Cells grow in this vessel, 2.5 to 10 L of culture with 2 L of gas above. Users must see the culture and read its volume, while water round it holds the temperature. A hand must get in for cleaning: 150 mm at least.

Heights are from the bench. A steel collar with a 206 mm gap, open to the front, carries the vessel on a cushion at 504 mm; pads of 243 mm bore centre it. The lid lands at 520 mm, with a 177 mm spigot and an O-ring between 204 and 217 mm diameter. Studs clamp it with 3,000 N.

Below are a mat at 2 mm and a bumper ring, 160 mm inside, at 10 mm. Legs of 10 mm stand at x ±134, y ±55. A dip tube reaches down to 59 mm, 65 mm off the axis. Water hoses take GL18 connectors, at the back.

Culture and water spaces bear 0.5 bar, and steam at 121 °C. Yearly need: 300.

Borosilicate 3.3 shows the culture and bears the steam. It is worked on a glass lathe, so both shells are round, with even 5 mm walls and rounded corners, then annealed.

The 190 mm bore makes a litre 35.3 mm high. Ten litres reach 410 mm, and marks run from 2 to 10 L. The mouth narrows to 180 mm, which leaves a 10 mm wall under the flange and still admits a hand. The flange is 242 x 16 mm with a 5 mm fillet at the neck; its face is ground for the O-ring.

The jacket is 240 mm outside and leaves 15 mm for water. Tangential nozzles, inlet at 66 mm and outlet at 426 mm, make the water swirl and push air out, save for a ring up to 12 mm high above the outlet. That lies over the 10 L mark, so the culture is still held at temperature.

Both bottoms are dished to 400 mm. At 0.5 bar the crown sees 0.05 x 400 / (2 x 5) = 2 MPa; a flat inner bottom would see 0.75 x 0.05 x (95/5)² = 13.5 MPa. The outer one hangs 3 mm above the mat. The knuckles also bend, and see more than the crown; the 2 MPa leaves this out. So every vessel must hold water at 0.75 bar, in each space in turn, before it is used, and the first before more are made. One that holds doesn't vouch for the next, since glass breaks from small flaws that differ from piece to piece.

The part in CadQuery (millimetres):

```python
"""Vessel."""

from math import asin, cos, sin
import cadquery as cq

BORE, GLASS_T, JACKET_D = 190, 5, 240
JACKET_Z, JACKET_TOP, SHOULDER_R, FLOOR_Z = 5, 448, 14, 49.5
CROWN_R, KNUCKLE_R = 400, 30  # dished bottoms
RIM_Z, FLANGE_D, FLANGE_T, MOUTH_D, MOUTH_L, MOUTH_TAPER = 520, 242, 16, 180, 35, 25  # a heavy flange on a heavy-walled mouth
FLANGE_FILLET = 5
FLANGE_Z = RIM_Z - FLANGE_T
NOZZLE_D = 17.8
NOZZLE_BORE = 10
NOZZLE_ROOT = 33
NOZZLE_END = 105
NOZZLES = [(-104, 426), (104, 66)]  # x and z of outlet and inlet
TICK_2L, TICK_PITCH, TICK_TURN, TICK_L = 128, 35.3, -103, 10


def rim(d, z):
    """Picks the round edge of diameter d at height z."""
    return lambda e: e.geomType() == "CIRCLE" and abs(e.radius() - d / 2) < 0.01 and abs(e.Center().z - z) < 0.01


def dished(r, z0, z1, grow=0):
    """A round room with a dished bottom; grow moves its faces outward."""
    r, z0, crown = r + grow, z0 - grow, CROWN_R + grow
    angle = asin(r / crown)
    corner_z = z0 + crown * (1 - cos(angle))
    return (
        cq.Workplane("XZ")
        .moveTo(0, z0)
        .threePointArc((crown * sin(angle / 2), z0 + crown * (1 - cos(angle / 2))), (r, corner_z))
        .lineTo(r, z1)
        .lineTo(0, z1)
        .close()
        .revolve(360, (0, 0, 0), (0, 1, 0))
        .edges()
        .filter(rim(2 * r, corner_z))
        .fillet(KNUCKLE_R + grow)
    )


def vessel_bodies():
    """The outside, the culture room and the jacket's room."""
    neck = BORE / 2 + GLASS_T
    outside = (
        dished(JACKET_D / 2, JACKET_Z, JACKET_TOP)
        .union(cq.Workplane(origin=(0, 0, JACKET_TOP)).circle(neck).extrude(FLANGE_Z - JACKET_TOP))
        .union(cq.Workplane(origin=(0, 0, FLANGE_Z)).circle(FLANGE_D / 2).extrude(FLANGE_T))
        .edges().filter(rim(JACKET_D, JACKET_TOP)).fillet(SHOULDER_R)
        .edges().filter(rim(2 * neck, JACKET_TOP)).fillet(GLASS_T)
        .edges().filter(rim(2 * neck, FLANGE_Z)).fillet(FLANGE_FILLET)
        .edges().filter(rim(FLANGE_D, FLANGE_Z)).fillet(2)
        .edges().filter(rim(FLANGE_D, RIM_Z)).fillet(2)
    )

    mouth, low = MOUTH_D / 2, RIM_Z - MOUTH_L
    opening = (
        cq.Workplane("XZ")
        .polyline([
            (0, low - MOUTH_TAPER),
            (BORE / 2, low - MOUTH_TAPER),
            (mouth, low),
            (mouth, RIM_Z - 1),
            (mouth + 2, RIM_Z + 1),
            (0, RIM_Z + 1),
        ])
        .close()
        .revolve(360, (0, 0, 0), (0, 1, 0))
    )
    room = (
        dished(BORE / 2, FLOOR_Z, low - MOUTH_TAPER)
        .union(opening)
        .edges().filter(rim(MOUTH_D, low)).fillet(KNUCKLE_R)
        .edges().filter(rim(BORE, low - MOUTH_TAPER)).fillet(KNUCKLE_R)
    )

    jacket = (
        dished(JACKET_D / 2, JACKET_Z, JACKET_TOP - GLASS_T, -GLASS_T)
        .cut(dished(BORE / 2, FLOOR_Z, RIM_Z, GLASS_T))
        .edges().filter(rim(JACKET_D - 2 * GLASS_T, JACKET_TOP - GLASS_T)).fillet(SHOULDER_R - GLASS_T)
        .edges().filter(rim(2 * neck, JACKET_TOP - GLASS_T)).fillet(GLASS_T)
    )
    return outside, room, jacket


def nozzles(d):
    """Round bars along both nozzles."""
    return (
        cq.Workplane("ZX", origin=(0, NOZZLE_ROOT, 0))
        .pushPoints([(z, x) for x, z in NOZZLES])  # tangential, so that the water swirls
        .circle(d / 2)
        .extrude(NOZZLE_END - NOZZLE_ROOT)
    )


outside, room, jacket = vessel_bodies()
ticks = (
    cq.Workplane()
    .pushPoints([(JACKET_D / 2 - 0.25, 0, TICK_2L + k * TICK_PITCH) for k in range(9)])
    .box(1, TICK_L, 1, centered=(False, True, True))  # 2 to 10 litres
    .rotate((0, 0, 0), (0, 0, 1), TICK_TURN)
)

result = (
    outside
    .union(nozzles(NOZZLE_D))
    .cut(room)
    .cut(jacket)
    .cut(nozzles(NOZZLE_BORE))
    .cut(ticks)
)
```
